This piece anchors one end of a 50 mm AT10 belt to a carriage; 800 a year. Measure x from the carriage's centre, y from the belt's, z from the belt's face between its teeth. The teeth point down, and one falls at x 235.

The belt pulls outward with up to 8.4 kN. Allow 370 N a tooth and no friction.

The carriage has a seat at z −10, from x 130 to 172, with M8 threads at (144, ±37.5) and 8 mm dowels at (160, ±37.5). Inward of it runs a tunnel 54 wide with its floor at z −10. An equal piece comes from the other end, so stop short of x 0. From x 10 to 170 a steel strip under set screws presses the belt down.

A holder presses the belt down from above with M8 screws at (197, ±30) and (227, ±30). Its cheeks stand 77 apart from x 172.5 to 217. Beyond x 172.5, stay above z −19 and within an 82 mm width, because this end runs into a bay in another carriage. Clear space ends at x 254 when the carriage's buffer first touches, and the buffer needs 12 mm of that as its stroke.

At 370 N a tooth, 8.4 kN needs 23 teeth, or 220 mm from first to last. The space outside the carriage is too short for that, so the jaw runs on into the tunnel. Its grooves go from x 235 back to 15.

That gives three zones. The head is 76 wide and 18 thick, with threads for the holder's screws. Ears 94 wide sit on the carriage's seat. The tongue, 52 × 10, slides into the tunnel. Twelve teeth pull on the tongue with 4.4 kN, only 11 MPa where the grooves thin it to 7.4 mm.

The dowels carry the pull: 4.2 kN each, 84 MPa in shear. One hole is round and the other a slot across the belt, so both take load lengthwise without jamming sideways. Two M8 screws hold the ears down.

The jaw is milled from 6061-T6 flat bar. Grooves and dowel holes are cut in one set-up, which fixes the belt's teeth relative to the carriage.

The part in CadQuery (millimetres):

```python
"""Clamp jaw. Origin: on the lands between its AT10 grooves, 172.5 mm out from the carriage's centre."""

import cadquery as cq

CLEARANCE = {4: 4.5, 8: 9.0, 10: 11.0}
COUNTERBORE_D = 15
DOWEL_D = 8
DOWEL_DEPTH = 10.5
DOWEL_SLOT_L = 11
LEAD_IN = 0.5
BELT_PITCH = 10
TOOTH_ANGLE = 25
GROOVE_DEPTH = 2.6
GROOVE_ROOT = 5
BODY_L = 344
HOLDER_END = 242
HOLDER_W = 94
HOLDER_X = BODY_L / 2 + 0.5
JAW_W, JAW_T = 76, 18
JAW_TEETH = [HOLDER_END - 7 - BELT_PITCH * i for i in range(23)]  # at 368 N a tooth they take the tight side's pull without friction
GROOVE_L, GROOVE_END_R = 57, 2
TONGUE_X, TONGUE_W, TONGUE_T = 8, 52, 10  # the jaw runs on into a tunnel of the body
EAR_XS, EAR_BOLT_X, EAR_DOWEL_X, EAR_Y = (134, 169), 144, 160, 37.5  # the jaw's ears, screwed and pinned to the body
EAR_R = 3.5
EAR_CORNER = 2
EAR_SINK = 2
CLAMP_BOLTS = [(197, -30), (227, -30), (227, 30), (197, 30)]  # x from the carriage's centre, y from the lane's

HOLDER_L = HOLDER_END - HOLDER_X
CLAMP_HOLES = [(x - HOLDER_X, y) for x, y in CLAMP_BOLTS]
EAR_HOLES = [(EAR_BOLT_X - HOLDER_X, side * EAR_Y) for side in (1, -1)]
EAR_PINS = [(EAR_DOWEL_X - HOLDER_X, side * EAR_Y) for side in (1, -1)]
JAW_GROOVES = [(x - HOLDER_X, 0) for x in JAW_TEETH]


def jaw_outline():
    """Head, ears and tongue."""
    rear, front, ear = EAR_XS[0] - HOLDER_X, EAR_XS[1] - HOLDER_X, HOLDER_W / 2
    half = [(HOLDER_L, JAW_W / 2), (front, JAW_W / 2), (front, ear), (rear + EAR_CORNER, ear), (rear, ear - EAR_CORNER),
            (rear, TONGUE_W / 2), (TONGUE_X - HOLDER_X, TONGUE_W / 2)]
    return half + [(x, -y) for x, y in reversed(half)]


def is_ear_root(edge):
    """The inner corners where the ears meet the head and the tongue."""
    center = edge.Center()
    return EAR_XS[0] - 1 < center.x + HOLDER_X < EAR_XS[1] + 1 and abs(center.y) < JAW_W / 2 + 1


head = cq.Workplane("XY", origin=(0, 0, -JAW_T)).box(HOLDER_L, JAW_W, JAW_T, centered=(False, True, False))

grooves = (
    cq.Workplane("XY", origin=(0, 0, -GROOVE_DEPTH))
    .placeSketch(
        cq.Sketch().push(JAW_GROOVES).rect(GROOVE_ROOT, GROOVE_L).reset().vertices().fillet(GROOVE_END_R)
    )
    .extrude(GROOVE_DEPTH, taper=-TOOTH_ANGLE)
)

jaw = (
    cq.Workplane("XY")
    .polyline(jaw_outline())
    .close()
    .extrude(-TONGUE_T)
    .edges("|Z")
    .filter(is_ear_root)
    .fillet(EAR_R)
    .edges("|Z and <X")
    .fillet(EAR_CORNER)
    .union(head)
    .cut(grooves)
)

jaw = jaw.pushPoints(CLAMP_HOLES).hole(8)
jaw = jaw.pushPoints(EAR_HOLES).cboreHole(CLEARANCE[8], COUNTERBORE_D, EAR_SINK)

# The loose side of a pair of dowels: a round hole, and a slot that points at it.
jaw = jaw.pushPoints(EAR_PINS[:1]).cskHole(DOWEL_D, DOWEL_D + 2 * LEAD_IN, 90)
jaw = jaw.pushPoints(EAR_PINS[1:]).slot2D(DOWEL_SLOT_L, DOWEL_D, 90).cutBlind(-DOWEL_DEPTH)

result = jaw
```
